This is the base of a 175 g toy car that children snap together; 50,000 are needed a year. Measured from the top face midway between the front studs, x forward, it carries press studs at x = 0 and -56, y = ±28, and one at (53.7, -12.5), whose 2.5 mm rivet tubes clamp 2.3 mm including a 0.5 mm washer. Its sockets for cross pegs (10.5 mm over the arms, 1.8 wide, 10 deep) lie at x = 77, 46.5, -34 and -91. Free axles of 2.5 mm, knurled to 2.65 at the ends, cross it at x = 67.3, 4.5 mm down, and at x = -80, 9 mm down; wheel hubs end 23.2 mm from the centre line, with a 0.5 mm washer inside each. The floor is 24.5 mm down and needs 10 mm of clearance, a propeller turns behind x = -105, and a child may press 15 N on any stud.

One ABS moulding can be deck, bearings and sockets together, which suits a cheap toy at this volume.

The rivets clamp 2.3 mm with a 0.5 mm washer, so the deck is 1.8 mm. Side flanges reach 12 mm down. That leaves 1.6 mm of wall under the rear axle hole and 12.5 mm above the floor. At 44.4 mm over the flanges, each hub keeps about 0.5 mm of play beyond its washer.

Axle holes are 2.8 mm, so the 2.65 mm knurls pass through. Slides in the mould form them.

The outer studs sit on round ears of 8 mm radius. Pressing 15 N there, 5.8 mm outside the flange, bends a section 16 x 1.8 mm: 87 / 8.6 = 10 MPa, which ABS carries easily. Fillets of 3 mm ease the ears into the deck.

The cross sockets run down in sleeves with 1.1 mm walls and taper by 0.5 degrees a side, so that the mould releases them. Further holes, a slot and edge notches complete the part. The notches are cut through the flanges only: right across the part, those at x = 82.5 would take up to 1.2 mm off the front end of the foremost sleeve, and that arm of its socket would be 8.8 mm deep there, not 10.

The part in CadQuery (millimetres):

```python
"""Chassis. Origin on the deck's top face, between the front ears."""

import cadquery as cq

PITCH = 28  # half the distance between the ears' studs
WALL = 1.5  # of the parts that snap onto the studs
FIT_DRAFT = 0.5
ROOT_R = 0.5  # inside corners of mouldings
STRIP_T = 0.3  # metal strips under those walls
GRIP = WALL + STRIP_T  # what a stud's rivet tube clamps besides the 0.5 mm washer
RIVET_HOLE = 2.6
DECK_Z, DECK_T = 24.5, GRIP
NOSE_X, TAIL_X, CHASSIS_W, CHASSIS_H = 97.5, -98.5, 44.4, 12
DECK_EDGE_R = 0.4
FLANGE_T, FLANGE_DRAFT = 1.9, 0.75
EAR_R, EAR_ROOT_R = 8, 3
EAR_XS = (0, -2 * PITCH)
DECK_STUD = (53.7, -12.5)
CRADLE_X = -91
CROSS_XS = (77, 46.5, -34, CRADLE_X)
CROSS_L, CROSS_W = 10.5, 1.8
CROSS_DEPTH, CROSS_WALL = 10, 1.1  # sleeves under the deck
DECK_HOLE_X, DECK_HOLE_D = 61.5, 6.2
DECK_SLOT_X, DECK_SLOT_L, DECK_SLOT_W = 89.5, 8.5, 2.4
NOSE_HOLE_X, NOSE_HOLE_Y, NOSE_HOLE_D = 90.5, 14, 3
NOTCHES = ((82.5, 4.4, 3.2), (-3, 2.8, 2.6), (-57, 2.8, 2.6))  # x, width, depth
NOTCH_CHAMFER = 0.8
FRONT_X, REAR_X = 67.3, -80
FRONT_D = 40
REAR_D = 31
AXLE_D = 2.5
AXLE_PLAY = 0.3
SIDES = (-1, 1)


def drafted(points, length, width, start, height, angle):
    """Oblongs extruded from z = start, up or down; they narrow as they go."""
    return (
        cq.Workplane("XY", origin=(0, 0, start))
        .pushPoints(points)
        .rect(length, width)
        .extrude(height, taper=angle)
    )


def crosses(start, height, grow=0.0):
    points = [(x, 0) for x in CROSS_XS]
    long, short = CROSS_L + 2 * grow, CROSS_W + 2 * grow
    return drafted(points, long, short, start, height, FIT_DRAFT).union(
        drafted(points, short, long, start, height, FIT_DRAFT)
    )


length, middle = NOSE_X - TAIL_X, (NOSE_X + TAIL_X) / 2

chassis = (
    cq.Workplane("XY")
    .pushPoints([(middle, 0)])
    .rect(length, CHASSIS_W)
    .extrude(-DECK_T)
    .pushPoints([(x, 0) for x in EAR_XS])
    .slot2D(2 * PITCH + 2 * EAR_R, 2 * EAR_R, 90)
    .extrude(-DECK_T)
)
chassis = (
    chassis.edges("|Z")
    .filter(
        lambda e: abs(abs(e.Center().y) - CHASSIS_W / 2) < 0.01
        and TAIL_X + 1 < e.Center().x < NOSE_X - 1
    )
    .fillet(EAR_ROOT_R)
)
chassis = chassis.faces(">Z").edges().fillet(DECK_EDGE_R)

# flanges
flange_points = [(middle, s * (CHASSIS_W - FLANGE_T) / 2) for s in SIDES]
chassis = chassis.union(
    drafted(flange_points, length, FLANGE_T, -DECK_T, DECK_T - CHASSIS_H, FLANGE_DRAFT)
)
chassis = (
    chassis.edges("|X")
    .filter(
        lambda e: abs(e.Center().z + DECK_T) < 0.01
        and abs(e.Center().y) < CHASSIS_W / 2 - 1
    )
    .fillet(ROOT_R)
)

# cross sockets in their sleeves
chassis = chassis.union(crosses(-DECK_T, DECK_T - CROSS_DEPTH, CROSS_WALL))
chassis = chassis.cut(crosses(0, -CROSS_DEPTH))

chassis = (
    chassis.pushPoints([DECK_STUD] + [(x, s * PITCH) for x in EAR_XS for s in SIDES])
    .circle(RIVET_HOLE / 2)
    .cutBlind(-DECK_T)
    .pushPoints([(DECK_HOLE_X, 0)])
    .circle(DECK_HOLE_D / 2)
    .cutBlind(-DECK_T)
    .pushPoints([(DECK_SLOT_X, 0)])
    .slot2D(DECK_SLOT_L, DECK_SLOT_W)
    .cutBlind(-DECK_T)
    .pushPoints([(NOSE_HOLE_X, s * NOSE_HOLE_Y) for s in SIDES])
    .circle(NOSE_HOLE_D / 2)
    .cutBlind(-DECK_T)
)

axles = (
    cq.Workplane("XZ")
    .pushPoints([(FRONT_X, FRONT_D / 2 - DECK_Z), (REAR_X, REAR_D / 2 - DECK_Z)])
    .circle((AXLE_D + AXLE_PLAY) / 2)
    .extrude(CHASSIS_W, both=True)
)
chassis = chassis.cut(axles)

for s in SIDES:  # notches, through the flanges only: the foremost sleeve lies between two of them
    for x, width, depth in NOTCHES:
        notch = (
            cq.Workplane("XZ", origin=(x, s * CHASSIS_W / 2, -CHASSIS_H))
            .moveTo(-width / 2 - NOTCH_CHAMFER, 0)
            .lineTo(-width / 2, NOTCH_CHAMFER)
            .lineTo(-width / 2, depth - width / 2)
            .threePointArc((0, depth), (width / 2, depth - width / 2))
            .lineTo(width / 2, NOTCH_CHAMFER)
            .lineTo(width / 2 + NOTCH_CHAMFER, 0)
            .close()
            .extrude(2 * FLANGE_T, both=True)
        )
        chassis = chassis.cut(notch)

result = chassis
```
